On top of a water cannon's front guard there is a gap through which rubble and hose loops could fall onto the pan drive. Close it with a removable cover.

The guard ends in a sloping lip. Take x up the slope from its front edge and y across. The lip's corners are (0, −77), (0, 52), (42, 6) and (42, −77). It has 4.5 mm holes at (28, −62), (35, −20) and (28, 4) for M4 screws with nuts. Cover at least to x 55. A bracket stands along y −79, and a ribbed pipe slants past from about (3, 55) to (58, −8); touch neither. Somebody will lean on the rear edge with 300 N. It lives outdoors, wet and near fire. Sixty a year.

A flat plate does it, screwed onto the lip through three 4.5 mm holes. It starts 3 mm behind the front edge and reaches x 58, so 16 mm overhang the lip.

That overhang sets the thickness. 300 N × 16 mm = 4.8 Nm on a strip 65 mm wide and 2 mm thick gives 111 MPa, comfortable for S355.

The outline follows its surroundings. One side stops at y −77, 2 mm from the bracket. The opposite side is cut on a slant from (3, 49) to (58, −12), alongside the pipe and clear of its ribs. Corners are rounded to 3 mm.

Laser cutting makes outline and holes together. The piece is then tumbled, which takes the sharp edges off for hands and paint, and powder coated.

The part in build123d (millimetres):

```python
"""Guard cover."""

from functools import cache
from build123d import *

SKIN = 2
BOX_Y = -84
GUARD_Y = 52
CLEAR = {3: 3.4, 4: 4.5, 5: 5.5, 6: 6.6, 8: 9, 10: 11, 12: 13.5}
CUT = Mode.SUBTRACT


def through(d, reach=30):
    Cylinder(d / 2, 2 * reach, mode=CUT)


def outline(*points, radius=0, plane=Plane.XY):
    with BuildSketch(plane) as sketch:
        turn = sum(a[0] * b[1] - a[1] * b[0] for a, b in zip(points, points[1:] + points[:1]))
        Polygon(*(points if turn > 0 else points[::-1]), align=None)
        if radius:
            fillet(sketch.vertices(), radius)
    return sketch.sketch


GUARD_COVER_SCREWS = [(28, -62), (35, -20), (28, 4)]


@cache
def make_guard_cover():
    with BuildPart() as cover:
        extrude(outline((3, BOX_Y + 7), (3, GUARD_Y - 3), (58, -12), (58, BOX_Y + 7), radius=3), SKIN)
        with Locations(*GUARD_COVER_SCREWS):
            through(CLEAR[4])
    return cover.part


result = make_guard_cover()
```
